This stem turns with a hose drum, carries its rear end and lets water in at up to 7 bar. Distances run rearward from the drum axle's end face. Ahead of it is a 22 mm H7 seat, 32 deep, which must hold the stem by interference. A 19 mm outlet tube leaves sideways at 14. A plastic bearing, 22 mm bore, reaches from 66 to 94, carries 200 N and takes 75 N of end thrust at 66. A standing elbow begins at 97: bore 22 mm, narrowing to 20 at 121, with its inlet at 113 and a 3 mm lip, bored 15.4, from 129 to 132. O-rings 18 x 2.5 and 16 x 2.5 seal it at 101.5 and 124.5. A 1 mm shim and a 15 mm shaft circlip retain it. No passage may have less than 79 mm2. 30,000 a year.

Brass resists the water, and a hot forging comes close to this stepped shape, so little is turned away. One piece serves as plug, journal and seal carrier, with no joint in the load's path. At the axle's mouth 200 N x 81 mm makes 16 Nm, about 17 MPa.

The 22.08 mm plug is pressed into the seat. A 34 mm heel at 66 takes the thrust, and the journal is 21.8 mm.

The 12.5 mm waterway is drilled from the plug's end and closed there by an M14 screw plug, so the rear tip stays solid. Water enters by a ring channel 16 mm across and 16 long, then an 11 mm port (95 mm2). The port opens one wall only, to spare the thin waist.

Both O-ring grooves leave 2 mm to the elbow's bore for the 2.5 mm cord, a 20% squeeze. The land behind the channel steps down to 19.8 mm to suit the elbow's smaller bore.

The model, in CadQuery:

```python
"""Swivel stem."""

import cadquery as cq

POST_X = 265
DRUM_X, DRUM_L = -245, 414
PIPE_OUT = 15
PLUG_D = 22.08
PLUG_L = 30
JOURNAL_D, BORE_D = 21.8, 22
BLOCK_L = 26
THRUST_L = 2
WATER_D = 12.5
BUNG_D = 14
BUNG_TAP = 14
BODY_D, BODY_L, NECK_D, NECK_W = 32, 39, 28, 3
NUT_D, NUT_L, NUT_GROOVE_D, NUT_GROOVE_AT, NUT_GROOVE_W, HEEL_D = 38, 21, 33, 13, 4, 34
GOOSE_D = 19
GOOSE_SEAT = 6.5
GOOSE_AT = 14
BRAZE_PLAY = 0.1
GOOSE_TURN = -60
SMALL_BORE = 20
GLAND_L = 32
SEAL_DEPTH = 2
SEAL_W = 3.3
SEAL_AT = 4.5
WAIST_D, WAIST_L, PORT_D = 16, 16, 11  # the port opens one wall only, so that the waist bears a tug on the hose at the elbow's inlet
TIP_D = 15
TIP_L = 3
LIP_T = 3
LIP_PLAY = 0.4
SHIM_T = 1
CLIP_GROOVE_D = 14.3
CLIP_GROOVE_W = 1.1
ELBOW_GAP = 3
EDGE = 1
STEM_X = DRUM_X + DRUM_L + PIPE_OUT
HEEL_AT, ELBOW_X = POST_X - BLOCK_L / 2 - THRUST_L - STEM_X, POST_X + BLOCK_L / 2 + ELBOW_GAP  # the stem's heel runs on the plastic bearing
ELBOW_L, PORT_AT = GLAND_L + LIP_T, ELBOW_X - STEM_X + GLAND_L / 2
SEALS = [(bore - 2 * SEAL_DEPTH, PORT_AT + side * (GLAND_L / 2 - SEAL_AT)) for bore, side in ((BORE_D, -1), (SMALL_BORE, 1))]  # diameter and middle
LAND_D, LAND_END = SMALL_BORE - BORE_D + JOURNAL_D, PORT_AT + GLAND_L / 2 - LIP_PLAY
CLIP_AT = ELBOW_X - STEM_X + ELBOW_L + SHIM_T
STEM_L = CLIP_AT + CLIP_GROOVE_W + TIP_L
STEM_GROOVES = {  # diameter, start and width
    "circlip groove": (CLIP_GROOVE_D, CLIP_AT, CLIP_GROOVE_W),
    **{f"groove for O-ring {d}": (d, z - SEAL_W / 2, SEAL_W) for d, z in reversed(SEALS)},
    "water channel": (WAIST_D, PORT_AT - WAIST_L / 2, WAIST_L), "collar groove": (NUT_GROOVE_D, BODY_L + NUT_GROOVE_AT, NUT_GROOVE_W)}
STEM_FRONT = [(PLUG_D - EDGE, -PLUG_L), (PLUG_D, 2 * EDGE - PLUG_L), (PLUG_D, 0), (BODY_D, 0), (BODY_D, BODY_L), (NUT_D - 2 * EDGE, BODY_L), (NUT_D, BODY_L + EDGE)]
STEM_REAR = [(TIP_D - EDGE, STEM_L), (TIP_D, STEM_L - EDGE), (TIP_D, LAND_END), (LAND_D, LAND_END), (LAND_D, PORT_AT), (JOURNAL_D, PORT_AT), (JOURNAL_D, HEEL_AT),
             (HEEL_D, HEEL_AT), (HEEL_D, BODY_L + NUT_L), (NUT_D - 2 * EDGE, BODY_L + NUT_L), (NUT_D, BODY_L + NUT_L - EDGE)]  # diameter and place, from each end
WATER_L = PLUG_L + PORT_AT + 2 * EDGE


def turned(points):
    """A closed outline of (r, z) revolved about Z."""
    return cq.Workplane("XZ").polyline(points).close().revolve(360, (0, 0), (0, 1))


def ring(d, bore, length):
    return cq.Workplane("XY").circle(d / 2).circle(bore / 2).extrude(length)


def drill_point(d, depth):
    """What a 118 degree drill cuts on its way down to full diameter at z = 0."""
    return turned([(0, -0.3 * d), (d / 2, 0), (d / 2, depth), (0, depth)])


stem = turned([(0, -PLUG_L), *[(d / 2, z) for d, z in STEM_FRONT + STEM_REAR[::-1]], (0, STEM_L)])
for d, z, width in (*STEM_GROOVES.values(), (NECK_D, BODY_L - NECK_W, NECK_W)):
    stem = stem.cut(ring(NUT_D + EDGE, d, width).translate((0, 0, z)))

stem = stem.cut(drill_point(WATER_D, WATER_L).rotate((0, 0, 0), (1, 0, 0), 180).translate((0, 0, WATER_L - PLUG_L)))
stem = stem.cut(cq.Workplane("XY", origin=(0, 0, -PLUG_L)).circle(BUNG_D / 2).extrude(BUNG_TAP))

for d, y in ((WATER_D, 0), (GOOSE_D + BRAZE_PLAY, GOOSE_SEAT)):
    socket = (
        drill_point(d, BODY_D)
        .rotate((0, 0, 0), (1, 0, 0), -90)
        .translate((0, y, GOOSE_AT))
        .rotate((0, 0, 0), (0, 0, 1), GOOSE_TURN)
    )
    stem = stem.cut(socket)

stem = stem.cut(drill_point(PORT_D, WAIST_D).rotate((0, 0, 0), (1, 0, 0), 90).translate((0, 0, PORT_AT)))

result = stem
```
